This part hangs a drone's left front arm on the body and stops it at both ends of its 108° rearward fold. Measured from the hinge axis at the underside of the arm's barrel, the axis leans 6° outward along the open arm, which points 20° ahead of square; the barrel is 12.4 mm across and 10 mm high with a square heel on its front side, the pin is 3 mm with a 5.4 mm head, and from below come a 9.4 mm cam with a 1 mm flange and, closing its seat, a 2.4 mm cover of the flange's outline, both held by one 1.7 mm screw 11.5 mm from the axis at 136° from outward toward the rear. The body offers a deck 3.5 mm below the datum, with 2.2 mm screws 17.8 mm inboard, 6 mm ahead and 9 mm behind, and a 1.7 mm screw 28.4 mm inboard, 1.5 mm behind; loads are 3.2 N upward 82 mm out and 0.17 N m on the stops, six wires of up to 1.1 mm pass inboard, and 30,000 are made yearly.

The thrust puts 3.2 N x 82 mm = 0.26 N m on the hinge, so the barrel is held above and below. Glass-filled nylon, moulded in one piece, takes this and forms both stops.

The upper lug is 3.5 mm thick, with a sunk seat for the pin's head. The lower one leaves 2.5 mm of material above the cam's flange, whose ear sits in a matching recess and cannot turn.

A 3.5 mm web joins the lugs on the body side. Its edges are the stops: one meets the heel when the arm is open, the other meets the arm's side when it is folded. At the heel the lever is about 5 mm, so 0.17 N m gives some 35 N. A window of 6.6 x 7.6 mm lets the wires through.

The foot is 3.6 mm thick and lies under the deck. Its narrow tongue reaches the third screw, which lengthens the lever against the thrust.

The model, in build123d:

```python
"""Left front bracket."""

import math
from build123d import *

DRAFT = 1.0
RIB_DRAFT = 0.7
PILOT = 1.35
CLEAR = 2.0
BIG_CLEAR = 2.5
ROTOR_X, ROTOR_Y = 120, 90
FRONT_SEAT = 46
FRONT_ARM, FRONT_SWEEP, FRONT_LEAN, FRONT_FOLD = 82, 20, 6, 108
FRONT_HINGE_Z = 0.5
DECK = 43
FRONT_BRACKET_SCREWS, TONGUE_SCREW = [(25.2, -68), (25.2, -53)], (14.6, -60.5)  # up through the foot, and through its tongue
BRACKET_FOOT = 3.6
BARREL_R = 6.2
BARREL_H = 10
LUG_T, LUG_GAP = 3.5, 0.3
PIN_D = 3
PIN_HEAD = 5.4
PIN_SEAT = 12.3
FIXED_CAM_D = 9.4
FLANGE_T = 1.0
EAR = 11.5
EAR_W = 4.8
FRONT_EAR_ANGLE = 136
SHELF_Z = (-6.2, -2.6)
WEB = (-11.7, -8.2)  # the front bracket's web, from the hinge toward the body
CUT = Mode.SUBTRACT
LOW = (Align.CENTER, Align.CENTER, Align.MIN)
ACROSS = Plane.YZ  # outlines in y and z, heights along x
FRONT_PLACE = Location((ROTOR_X, -ROTOR_Y, FRONT_SEAT), (0, 0, -FRONT_SWEEP))
FRONT_HINGE_ON_ARM = Location((-FRONT_ARM, 0, FRONT_HINGE_Z), (0, FRONT_LEAN, 0))
FRONT_HINGE = FRONT_PLACE * FRONT_HINGE_ON_ARM * Rot(0, 0, FRONT_SWEEP)  # x square to the body


def tan(degrees):
    return math.tan(math.radians(degrees))


def polar(radius, degrees):
    return radius * math.cos(math.radians(degrees)), radius * math.sin(math.radians(degrees))


def rectangle(x0, x1, y0, y1):
    return [(x0, y0), (x1, y0), (x1, y1), (x0, y1)]


def outline(points, radius=0.0, plane=Plane.XY):
    """A closed outline on a plane. Its corners are rounded by radius, or by a point's third number."""
    at, corners = [plane.from_local_coords(p[:2]) for p in points], []
    for a, p, b, given in zip([at[-1], *at], at, [*at[1:], at[0]], points):
        r, u, v = given[2] if len(given) > 2 else radius, (a - p).normalized(), (b - p).normalized()
        half = math.radians(u.get_angle(v)) / 2
        corners.append((p + u * (r / math.tan(half)), p + (u + v).normalized() * (r / math.sin(half) - r), p + v * (r / math.tan(half))) if r else (p,))
    edges = []
    for corner, following in zip(corners, [*corners[1:], corners[0]]):
        edges += [Edge.make_three_point_arc(*corner)] if len(corner) > 1 else []
        edges += [Edge.make_line(corner[-1], following[0])] if (corner[-1] - following[0]).length > 1e-6 else []
    return Wire(edges)


def prism(points, z0, z1, radius=0.0, plane=Plane.XY, draft=DRAFT, mode=Mode.ADD, twin=False, end_radius=0.0):
    """Extrudes an outline from z0 to z1 in the part being built, narrowing by its draft. twin: also on the other side of x = 0."""
    way = plane.z_dir * math.copysign(1, z1 - z0)
    solid = extrude(Face(outline(points, radius, plane.offset(z0))), abs(z1 - z0), way, taper=draft, mode=Mode.PRIVATE)
    if end_radius:
        solid = solid.solid().fillet(end_radius, solid.faces().sort_by(Axis((0, 0, 0), way))[-1].edges())
    add([solid, solid.mirror(Plane.YZ)] if twin else solid, mode=mode)


def block(x0, x1, y0, y1, z0, z1, **how):
    prism(rectangle(x0, x1, y0, y1), z0, z1, **how)


def posts(places, d, z0, z1, plane=Plane.XY, draft=RIB_DRAFT, mode=Mode.ADD):
    """Round bosses or cored holes in the part being built, d across at z0 and narrowing toward z1."""
    with Locations(*[plane.location * Location((p[0], p[1], z0), (0 if z1 > z0 else 180, 0, 0)) for p in places]):
        if draft:
            Cone(d / 2, d / 2 - abs(z1 - z0) * tan(draft), abs(z1 - z0), align=LOW, mode=mode)
        else:
            Cylinder(d / 2, abs(z1 - z0), align=LOW, mode=mode)


def holes(places, d, z0, z1, plane=Plane.XY, draft=0.0):
    posts(places, d, z0, z1, plane, draft, CUT)


def flange_outline(z, play=0.0, angle=0.0, plane=Plane.XY):
    """The fixed cam's flange, round with one ear."""
    with BuildSketch(plane.offset(z)) as section:
        Circle(FIXED_CAM_D / 2 + play)
        with Locations(polar(EAR / 2, angle)):
            SlotCenterToCenter(EAR, EAR_W + 2 * play, rotation=angle)
    return section.sketch


def lug_holes(plane=Plane.XY):
    """The pin's hole and the seat of its head, in an upper lug."""
    holes([(0, 0)], PIN_D + 0.12, BARREL_H - 0.1, PIN_SEAT, plane)
    holes([(0, 0)], PIN_HEAD + 0.4, PIN_SEAT, BARREL_H + LUG_T + 1, plane)


def flange_seat(low, angle, plane=Plane.XY):
    """The fixed cam's hole and the seat of its flange, in a lower lug."""
    extrude(flange_outline(low, 0.1, angle, plane), FLANGE_T - LUG_GAP - LUG_T - low, mode=CUT)
    holes([(0, 0)], FIXED_CAM_D + 0.1, low, 0, plane)


def make_right_front_bracket():
    """Both lugs of a front hinge, about the hinge's own axis."""
    to_arm = lambda x, y: tuple(Vector(x, y).rotate(Axis.Z, -FRONT_SWEEP))[:2]
    folded = lambda along: tuple(Vector(along, BARREL_R + 0.02).rotate(Axis.Z, FRONT_FOLD - FRONT_SWEEP))[:2]
    nib = [to_arm(-BARREL_R - 0.02, -BARREL_R - 0.4), to_arm(-BARREL_R - 0.02, -3.6)]
    deck, back = Plane(FRONT_HINGE.inverse() * Pos(0, 0, DECK)), WEB[0] - 2
    with BuildPart() as bracket:
        prism([(back, -9.4), (WEB[0] + 3.6, -9.4), (-3, -8), (6.8, -8, 7), (6.8, 6.8, 6.5), (-1.8, 6.8), (-4.6, 9.5), (-6.6, 12.6), (back, 12.6)], SHELF_Z[1], SHELF_Z[0], 1)
        prism([(back, -BARREL_R), (BARREL_R, -BARREL_R, 6), (BARREL_R, BARREL_R, 6), (-2.4, BARREL_R), (-5, 8.6), (-6.6, 11.6), (back, 11.6)], SHELF_Z[1], -LUG_GAP, 0.8)
        prism([(back, nib[0][1] - 0.2), nib[0], nib[1], (WEB[1], nib[1][1] + 0.1), (WEB[1], 6.5), folded(6.9), folded(10.2), (back, 10.6)], -LUG_GAP, BARREL_H, draft=0)
        prism([(back, -5), (5, -5, 4.8), (5, 5, 4.8), (-4.6, 5, 2), (-6.4, 10.8), (back, 10.8)], BARREL_H, BARREL_H + LUG_T, 0.6, draft=3)
        split(bisect_by=ACROSS.offset(WEB[0]), keep=Keep.TOP)
        with BuildPart():  # the foot under the frame's deck
            prism([(WEB[0] + 3, -9.2), (WEB[0] + 3, 12.2), (-20, 12.2), (-22.5, 6), (-30.6, 4.7), (-30.6, -1.7), (-22.5, -3), (-20, -9.2)], 0, -14, 2.5, draft=RIB_DRAFT)
            split(bisect_by=deck, keep=Keep.BOTTOM)
            split(bisect_by=deck.offset(-BRACKET_FOOT), keep=Keep.TOP)
        block(-0.4, 6.2, 1, 8.6, WEB[1] + 0.5, WEB[0] - 0.5, radius=1.2, plane=ACROSS, mode=CUT)  # the wires' window
        for places, d in ((FRONT_BRACKET_SCREWS, BIG_CLEAR), ([TONGUE_SCREW], CLEAR)):
            holes([tuple(deck.from_local_coords((x, y, -BRACKET_FOOT / 2)))[:2] for x, y in places], d + 0.2, -12, 0)
        lug_holes()
        flange_seat(-12, FRONT_EAR_ANGLE)
        holes([polar(EAR, FRONT_EAR_ANGLE)], PILOT, -4, 1.6)
    return bracket.part


piece = make_right_front_bracket()

with BuildPart() as other:
    add(piece.mirror(Plane.XZ))

result = other.part
```
